- Closes a service opening in the side of a robot's connector box and carries the encoders' backup cell, so that a fitter can change the cell from outside.
- Datum: centre of the opening, seen from inside the box, x to the right, y up.
- Opening 44 × 64 mm (x × y). Round it lies a flat seat of 58 × 88 mm, about 2 mm deep, with corners of 9 mm.
- Two M4 threads in the seat, at (0, ±37).
- Cell: 17 mm across, 50 mm long, upright, centred at (−6, −4). Its bought clip has a 2 mm tab with a hole for an M4 × 6 screw, 16 mm to the right of the cell's axis.
- Load: the 26 g cell, shaken by the robot.
- Indoors, IP30, touched by hand.
- 400 a year.

The hatch only has to cover a hole and hold 26 g, so a flat plate is enough. I laser-cut it from 4 mm 5052 aluminium, tumble it so that no edge cuts a hand, and paint it.

At 56 × 86 mm with 8 mm corners it drops into the seat with 1 mm to spare all round. It overlaps the opening by 6 mm at the sides and 11 mm at the ends, where the two clearance holes for M4 sit.

The clip's thread goes through the plate at (10, −4), which is 16 mm from the cell's axis. The thickness comes from that screw. An M4 × 6 loses 2 mm in the clip's tab, and the remaining 4 mm fill the thread and end flush with the outside. Cell and clip stay inside the opening's outline, so the hatch comes out with both attached.

The model, in build123d:

```python
"""Battery hatch."""

import math
from typing import NamedTuple
from build123d import *

PITCH = {3: 0.5, 4: 0.7, 5: 0.8, 6: 1, 8: 1.25, 10: 1.5, 16: 2}
CLEARANCE = {3: 3.4, 4: 4.5, 5: 5.5, 6: 6.6, 8: 9, 10: 11, 16: 17}
COUNTERBORE = {3: 6.2, 4: 8, 5: 10, 6: 11, 8: 15, 10: 18, 16: 32}
BATTERY_AT = (-6, -4)
BATTERY_CLIP = 16
HATCH = (56, 86, 4)
HATCH_SCREWS = 74


def top(z, x=0, y=0):
    return Plane((x, y, z), (1, 0, 0), (0, 0, 1))


def oblong(x0, x1, y0, y1, r):
    return [(x0, y0, r), (x1, y0, r), (x1, y1, r), (x0, y1, r)]


def rounded(points):
    """A face within corners (x, y) or (x, y, radius)."""
    ends = []
    for before, here, after in zip(points[-1:] + points[:-1], points, points[1:] + points[:1]):
        p = Vector(*here[:2])
        if len(here) < 3:
            ends.append((p, None, p))
            continue
        a, b = (Vector(*before[:2]) - p).normalized(), (Vector(*after[:2]) - p).normalized()
        half = math.radians(a.get_angle(b)) / 2
        leg = here[2] / math.tan(half)
        ends.append((p + a * leg, p + (a + b).normalized() * (here[2] / math.sin(half) - here[2]), p + b * leg))
    edges = []
    for (start, middle, end), (following, _, _) in zip(ends, ends[1:] + ends[:1]):
        edges += [Edge.make_three_point_arc(start, middle, end)] if middle is not None else []
        edges += [Edge.make_line(end, following)] if (following - end).length > 1e-6 else []
    face = Face(Wire(edges))
    return face if face.normal_at().Z > 0 else -face


def turned(section, plane=Plane.XY):
    """A section of (radius, height) or (radius, height, corner radius), turned about a plane's normal."""
    return Solid.revolve(plane * (Plane.XZ * rounded(section)), 360, Axis(plane.origin, plane.z_dir))


class Holes(NamedTuple):
    """Like holes. depth is that of the full diameter; kind is drill, tap or ream; sink is the depth of a counterbore sink_d across."""
    name: str
    face: Plane
    spots: list
    d: float
    depth: float
    kind: str = "drill"
    through: bool = True
    pitch: float = 0
    sink: float = 0
    sink_d: float = 0
    drilled: float = 0
    point: int = 140

    @property
    def drill_d(self):
        d = self.d - {"drill": 0, "tap": self.pitch, "ream": 0.2}[self.kind]
        return round(d + 0.01, 1) if d <= 13 else round(2 * d) / 2

    @property
    def drill_depth(self):
        return self.drilled or self.depth + (0 if self.through else {"drill": 0, "tap": 3 * self.pitch, "ream": 1}[self.kind])

    def tools(self):
        r, core, deep = self.d / 2, self.drill_d / 2, self.drill_depth
        wall = [(r, -self.depth)] + ([(core, -self.depth), (core, -deep)] if deep > self.depth else [])
        floor = [(0, -deep if self.through else -deep - core / math.tan(math.radians(self.point / 2)))]
        mouth = [(self.sink_d / 2, 0), (self.sink_d / 2, -self.sink), (r, -self.sink)] if self.sink else [(r, 0)]
        tool = turned([(0, 0), *mouth, *wall, *floor])
        return [self.face.location * Pos(u, v) * tool for u, v in self.spots]


def tapped(name, face, spots, m, depth, through=False, pitch=None, drilled=0):
    return Holes(name, face, spots, m, depth, "tap", through, pitch or PITCH[m], drilled=drilled)


def cleared(name, face, spots, m, depth, sink=0):
    return Holes(name, face, spots, CLEARANCE[m], depth, sink=sink, sink_d=COUNTERBORE[m])


def machine(*features):
    """Takes the features out of the part that is being built."""
    for feature in features:
        add(feature.tools(), mode=Mode.SUBTRACT)


def plate(outline, thickness, *holes):
    """A flat piece on z = 0."""
    with BuildPart() as part:
        extrude(outline, thickness, dir=(0, 0, 1))
        machine(*holes)
    return part.part


def panel(w, h, r):
    return rounded(oblong(-w / 2, w / 2, -h / 2, h / 2, r))


HATCH_SPOTS = [(0, side * HATCH_SCREWS / 2) for side in (1, -1)]
CLIP_THREAD = tapped("battery's clip", top(HATCH[2]), [(BATTERY_AT[0] + BATTERY_CLIP, BATTERY_AT[1])], 4, HATCH[2], through=True)

result = plate(panel(*HATCH[:2], 8), HATCH[2], cleared('screws', top(HATCH[2]), HATCH_SPOTS, 4, HATCH[2]), CLIP_THREAD)
```
